Between a robot's neck gear and its head spindle sits a hub that lets the gear slip at 0.7 to 1 N m, stops the head at about 65° to each side and carries a home magnet. Heights are from the spindle's bearing shoulder. The spindle is 28 mm across, with flats 25.6 mm apart; a snap ring on it supports the hub at 2.5 mm. The gear's web has a 33.05 mm bore and lies from 8.5 to 11 mm, and its underside can be shaped to match out to 23 mm radius; beyond that the gear's rim reaches down to 7 mm. A wave spring of 43 N/mm, compressed by 0.8 mm, presses it down; the spring's washer has its underside at 13.75 mm and bears on an upper shoulder of the spindle, 30 mm across. The neck plate, from 0 to 2 mm, has an arc slot 4.8 mm wide at 23 mm radius, its end centres at ±75°. A Hall switch reaches 3.5 mm high at 19.2 mm radius, a quarter turn clockwise from the slot's middle, seen from above; with the head straight, one of the spindle's flats faces it. The magnet is 4 × 3 mm. Hands may force the head against its stop with 5 N m. Yearly need: 3,000.

Gear and hub slide on each other whenever the head is forced, so I use acetal, which runs dry and moulds with fine detail.

Twelve ridges on the flange, 0.4 mm high with 30° ramps, sit at a mean radius of 19.8 mm. At their crest the spring gives 43 × 1.2 = 52 N. With about 10° of friction angle the ridges let go at 52 × 0.0198 × tan 40° = 0.86 N m. The spring's washer drags on its shoulder at about 14.5 mm radius and adds 52 × 0.0145 × tan 10° = 0.13 N m, so the gear slips at 0.99 N m. That is barely under the limit: the washer needs grease, and the slip torque remains to be measured.

A 32.8 mm sleeve centres the gear. It ends 0.3 mm below the washer, so the snap ring can enter its groove and the spring takes up the slack. The bore grips the flats by 0.06 mm over 2.9 mm, under a lead-in of 0.4 mm, and opens below.

The stop lug hangs from the hub into the plate's slot, so the stop stays true after a slip. It takes 5 / 0.023 = 217 N, about 33 MPa on its contact face. The flats under 5 N m remain to be tested. The magnet sits in a pocket that the gear's web closes.

The part in CadQuery (millimetres):

```python
"""Clutch hub. Keyed by two flats, and shut in between the spindle's upper shoulder and the snap ring, so that the spring's force stays in the spindle. Stop lug and home magnet stay true to the head when the gear slips."""

import math
import cadquery as cq

WALL = 2.5  # the hub's flange and the gear's web
DRAFT = 0.75  # degrees
SEAM = 0.3  # gap between the stop lug and the gear's rim
NECK_Z = 366
GEAR_Z = 373
SPINDLE_SEAT = 28
SPINDLE_FLATS = 25.6
SLEEVE_D = 32.8
CLUTCH_D = 45
CLUTCH_Z = 374.5
DETENTS, DETENT_R, DETENT_W, DETENT_H, DETENT_RAMP = 12, (18, 21.6), 1.6, 0.4, 30
WAVE_FITTED = 2.75
HUB_FOOT = 2.5
HUB_END_ROOM = 0.3  # between the hub's sleeve and the ring over the spring, so that the snap ring enters its groove; the spring takes it up
STOP_R = 23
STOP_W = 4
STOP_ARC = 10
MAGNET, MAGNET_R, MAGNET_Z = (4, 3), 19.2, 371.4


def tan(degrees):
    return math.tan(math.radians(degrees))


def pin(at, d, length, draft):
    """A round bar upwards from at, which widens by draft."""
    return cq.Solid.makeCone(d / 2, d / 2 + length * tan(draft), length, cq.Vector(*at), cq.Vector(0, 0, 1))


def arc_slot(plane, spread, width):
    """A piece of the stop's track round the neck, to each side of +y."""
    s, c = math.sin(math.radians(spread)), math.cos(math.radians(spread))
    inner, outer = STOP_R - width / 2, STOP_R + width / 2
    end = (STOP_R * s + width / 2 * c, STOP_R * c - width / 2 * s)
    return (
        plane.moveTo(outer * s, outer * c)
        .threePointArc((0, outer), (-outer * s, outer * c))
        .threePointArc((-end[0], end[1]), (-inner * s, inner * c))
        .threePointArc((0, inner), (inner * s, inner * c))
        .threePointArc(end, (outer * s, outer * c))
        .close()
    )


def bore(plane, grow=0):
    """The spindle's seat with its two flats."""
    r, x = SPINDLE_SEAT / 2 - 0.03 + grow, SPINDLE_FLATS / 2 - 0.03 + grow
    y = math.sqrt(r**2 - x**2)
    return (
        plane.moveTo(x, -y)
        .lineTo(x, y)
        .threePointArc((0, r), (-x, y))
        .lineTo(-x, -y)
        .threePointArc((0, -r), (x, -y))
        .close()
    )


WAVE_Z = CLUTCH_Z + WALL  # the spring lies on the gear's web
HUB_TOP = WAVE_Z + WAVE_FITTED - HUB_END_ROOM - NECK_Z


def detents():
    """The ridges on the clutch hub."""
    inner, outer = DETENT_R
    foot = DETENT_W / 2 + DETENT_H / tan(DETENT_RAMP)
    ridge = (
        cq.Workplane("YZ", origin=(inner, 0, CLUTCH_Z - NECK_Z))
        .polyline([(-foot, 0), (foot, 0), (DETENT_W / 2, DETENT_H), (-DETENT_W / 2, DETENT_H)])
        .close()
        .extrude(outer - inner)
    )
    return [ridge.rotate((0, 0, 0), (0, 0, 1), 360 * (k + 0.5) / DETENTS) for k in range(DETENTS)]


LUG_TOP = GEAR_Z - SEAM - NECK_Z


def magnet_pocket():
    """The gear's web shuts the home magnet in."""
    return pin((MAGNET_R, 0, MAGNET_Z - NECK_Z), MAGNET[0] + 0.15, MAGNET[1] + 1, DRAFT)


face, top, under, sleeve = CLUTCH_Z - NECK_Z, HUB_TOP, MAGNET_Z - NECK_Z - 1, SLEEVE_D / 2

hub = (
    cq.Workplane("XZ")
    .polyline([(0, HUB_FOOT), (sleeve - 0.1, HUB_FOOT), (sleeve, face - WALL), (CLUTCH_D / 2, face - WALL), (CLUTCH_D / 2, face), (sleeve, face), (sleeve, face + WALL), (sleeve - 0.2, top), (0, top)])
    .close()
    .revolve(360, (0, 0, 0), (0, 1, 0))
)
for ridge in detents():
    hub = hub.union(ridge)

# stop lug, for 5 N m by hand
lug = arc_slot(cq.Workplane("XY", origin=(0, 0, 0.3)), STOP_ARC, STOP_W - 0.2)
lug = arc_slot(lug.workplane(offset=LUG_TOP - 0.3), STOP_ARC, STOP_W).loft(ruled=True)
hub = hub.union(lug)

# its spoke
spoke = (
    cq.Workplane("XY", origin=(0, (STOP_R + sleeve - 1.5) / 2, under))
    .placeSketch(cq.Sketch().rect(8, STOP_R - sleeve + 1.5).vertices().fillet(0.5))
    .extrude(LUG_TOP - under - 0.4, taper=-DRAFT)
)
hub = hub.union(spoke)

# a round boss holds the magnet
hub = hub.union(cq.Workplane(obj=pin((MAGNET_R, 0, under), MAGNET[0] + 2.2, face - WALL - under, DRAFT)))
hub = hub.cut(cq.Workplane(obj=magnet_pocket()))

seat = cq.Workplane("XY", origin=(0, 0, top - 3.3))
hub = hub.cut(bore(seat).extrude(3.3))
relief = bore(cq.Workplane("XY", origin=(0, 0, top - 3.3)))
hub = hub.cut(bore(relief.workplane(offset=-top), top * tan(0.6)).loft())
hub = hub.cut(cq.Workplane(obj=pin((0, 0, top - 0.4), SPINDLE_SEAT - 0.3, 0.5, 45)))

result = hub
```
